On a stage with two carriages, the screw drives one and passes freely through the other. On long strokes the screw may begin to whip at 2,500 rpm. This piece, inside the undriven carriage, must catch it before it hits the end caps.

- Screw: 15 mm outside, with a ball groove; it also slides through at up to 500 mm/s.
- Carriage bore: 20 mm, 59 mm long.
- A cap's spigot enters each end of the bore by 1.8 mm. The caps' own bores are 16.4 mm.
- In normal running it must add next to no drag.
- The screw is threaded through it at assembly.
- Grease is present. 10,000 a year.

A steel screw may touch it at speed, so I choose acetal, which slides well on greased steel. It is injection moulded.

The bush floats. At its waist it is 19.7 mm outside and 15.3 mm inside, so it has 0.15 mm a side in the carriage and 0.15 mm round the screw. A whipping screw is caught after 0.3 mm, well before the 0.7 mm that would bring it to the caps. Lying at the bottom of its bore, the bush at most brushes a straight screw.

The spigots leave 59 − 3.6 = 55.4 mm, so a length of 55 mm keeps the bush captive without fastening.

Over that length a one-way draft would make one end far looser than the other. I part the mould at the waist and draft 0.8° toward both ends. The bore opens to about 16 mm there, which also leads the screw in.

The part in FreeCAD (millimetres):

```python
"""Steady bush. About its waist at z = 0; the bore opens toward both ends, which leads the screw in."""

import math
import FreeCAD as App
import Part
from FreeCAD import Vector

EDGE = 0.4  # chamfer on handled edges
BUSH_BORE, BUSH_D, BUSH_L = 15.3, 19.7, 55  # at its waist; it floats between the caps, clear of the screw until that begins to whirl
BUSH_DRAFT = 0.8  # from the waist toward both ends


def turned(profile):
    """A solid of revolution about Z through the points (radius, z)."""
    points = [Vector(x, 0, z) for x, z in profile]
    face = Part.Face(Part.makePolygon(points + points[:1]))
    return face.revolve(Vector(0, 0, 0), Vector(0, 0, 1), 360)


half = BUSH_L / 2
lean = half * math.tan(math.radians(BUSH_DRAFT))
r, big = BUSH_BORE / 2, BUSH_D / 2
end = [(big - lean, half - EDGE), (big - lean - EDGE, half), (r + lean + EDGE, half), (r + lean, half - EDGE)]

result = turned([(big, 0), *end, (r, 0), *[(x, -z) for x, z in reversed(end)]])
Part.show(result)
```
